This wall closes the rear of a carrier's welded frame and holds up the end of its deck. x is from the middle, heights from the floor, depth rearward from the wall's inner face.

- Floor plate: top at 40, slots 40.4 x 4.4 at x ±70.
- Side webs butt on the inner face; their outer faces are at x ±239.
- Deck: underside 272, with a 2 mm panel flange under it, held by M4 screws at x 0 and ±90, depth 22. Its corners reach x ±368 and lie on 3 mm covers.
- A plate that roofs the scanner slot is screwed to the rear face with M4 at x 0 and ±100, height 176; its flange ends at 184.
- Cables: a loom above that flange, and a 25 mm bush at x -114, height 78.

Outside the webs, leave everything below 146 open for the scanners. Allow 300 N from a hand on a deck corner. Forty a year.

One piece of 4 mm S355, laser cut and bent once, can be wall, screw ledge and corner support together. It is welded in first and tapped afterwards.

The top is bent rearward into a lip 340 mm wide that ends at depth 32, with its upper face at 270, right under the panel's flange. The three M4 threads sit in it.

Beyond the webs the wall grows wings to x ±362. They start at 150, so the scanners' view stays open. Their tops are at 268.8, which leaves 0.2 mm under the 3 mm covers. With 300 N at the tip, 123 mm from the web, a root 119 mm high sees only 4 MPa. Slits 4 mm wide part the wings from the bend.

The cable window, 290 x 64 mm, begins at 188, just above the screwed flange. Two tabs locate the wall in the floor.

CAD program (build123d, mm):

```python
"""End wall.

Drawn where it stands in the carrier: x to the right and y forward from the carrier's middle, z up from the floor. The inner face lies at y = -528, and depth runs toward -y.
"""

import math
from build123d import *

DECK_TOP = 275
DECK_T = 3
DECK_Z = DECK_TOP - DECK_T
SKIRT_Z = 32
PANEL_T = 2
WALL = 3
END_HATCH_Y = -476
END_HATCH_HOLES = [(0, -74), (0, 74)]
DECK_END_HOLES = [(x, END_HATCH_Y + END_HATCH_HOLES[0][1]) for x in (-90, 90)]
FLOOR_Z = SKIRT_Z + PANEL_T
FLOOR_T = 6
FLOOR_TOP = FLOOR_Z + FLOOR_T
WEB_X, WEB_T = 235, 4
END_WALL_Y = 528
END_WALL_LIP = 560
END_WALL_X = 170
WING_X, WING_Z, WING_TIP, WING_TOP = 362, 150, 34, DECK_Z - WALL - 0.2  # the wings of an end wall bear the corners of the deck
TAB_L = 40
TAB_H = 4
CROSS_TABS = (-70, 70)
NOSE_WINDOW_Z, NOSE_WINDOW = 220, (290, 64)
NOSE_HOLE_X = (-114, -140)
NOSE_HOLE_Z = 78
NOSE_HOLE_D = 25
NOSE_PLATE_HOLES = [(x, 176) for x in (-100, 0, 100)]


def moved(points, at, turn=0):
    c, s = math.cos(math.radians(turn)), math.sin(math.radians(turn))
    return [(at[0] + c * x - s * y, at[1] + s * x + c * y) for x, y in points]


def holes(d, points):
    """Round holes, to be taken out of a sketch."""
    with BuildSketch() as circles:
        with Locations(*points):
            Circle(d / 2)
    return circles.sketch


def sheet_section(path, t, plane=Plane.XY):
    """The section of a bent sheet: one face follows the path, the metal lies to its left, the inside radius is t."""
    ways = [(Vector(*b) - Vector(*a)).normalized() for a, b in zip(path, path[1:])]
    lefts = [Vector(-w.Y, w.X) for w in ways]
    outer = [Vector(*p) for p in path]
    inner = [p + (a + b) * t / (1 + a.dot(b)) for p, a, b in zip(outer, [lefts[0], *lefts], [*lefts, lefts[-1]])]
    with BuildSketch(plane) as section:
        Polygon(*[(p.X, p.Y) for p in outer + inner[::-1]], align=None)
        for k in range(1, len(path) - 1):
            convex, hollow = (outer[k], inner[k]) if ways[k - 1].cross(ways[k]).Z > 0 else (inner[k], outer[k])
            fillet(section.vertices().sort_by_distance(convex)[0], 2 * t)
            fillet(section.vertices().sort_by_distance(hollow)[0], t)
    return section.sketch


END_WALL_HOLES = [*DECK_END_HOLES, *moved(END_HATCH_HOLES[:1], (0, END_HATCH_Y))]
lead_x = NOSE_HOLE_X[0]

top = DECK_Z - PANEL_T
with BuildPart() as wall:
    extrude(sheet_section([(-END_WALL_Y, FLOOR_TOP), (-END_WALL_Y, top), (-END_WALL_LIP, top)], WEB_T, Plane.YZ), amount=END_WALL_X, both=True)
    with BuildSketch(Plane.XZ.offset(END_WALL_Y)):
        Polygon((END_WALL_X, FLOOR_TOP), (WEB_X + WEB_T, FLOOR_TOP), (WEB_X + WEB_T, WING_Z), (WING_X, WING_TOP - WING_TIP), (WING_X, WING_TOP), (END_WALL_X, WING_TOP), align=None)
        with Locations((END_WALL_X + WEB_T / 2, top)):  # bend relief
            Rectangle(WEB_T, 6 * WEB_T, mode=Mode.SUBTRACT)
        mirror(about=Plane.YZ)
        with Locations(*[(x, FLOOR_TOP - TAB_H / 2) for x in CROSS_TABS]):
            Rectangle(TAB_L, TAB_H)
    extrude(amount=WEB_T)
    with BuildSketch(Plane.XZ.offset(END_WALL_Y)):
        with Locations((0, NOSE_WINDOW_Z)):
            RectangleRounded(*NOSE_WINDOW, 15)
        add(holes(NOSE_HOLE_D, [(lead_x, NOSE_HOLE_Z)]))
        add(holes(4, NOSE_PLATE_HOLES))
    extrude(amount=WEB_T, mode=Mode.SUBTRACT)
    with Locations(*[(x, y, top) for x, y in END_WALL_HOLES]):
        Hole(4 / 2, WEB_T)

result = wall.part
```
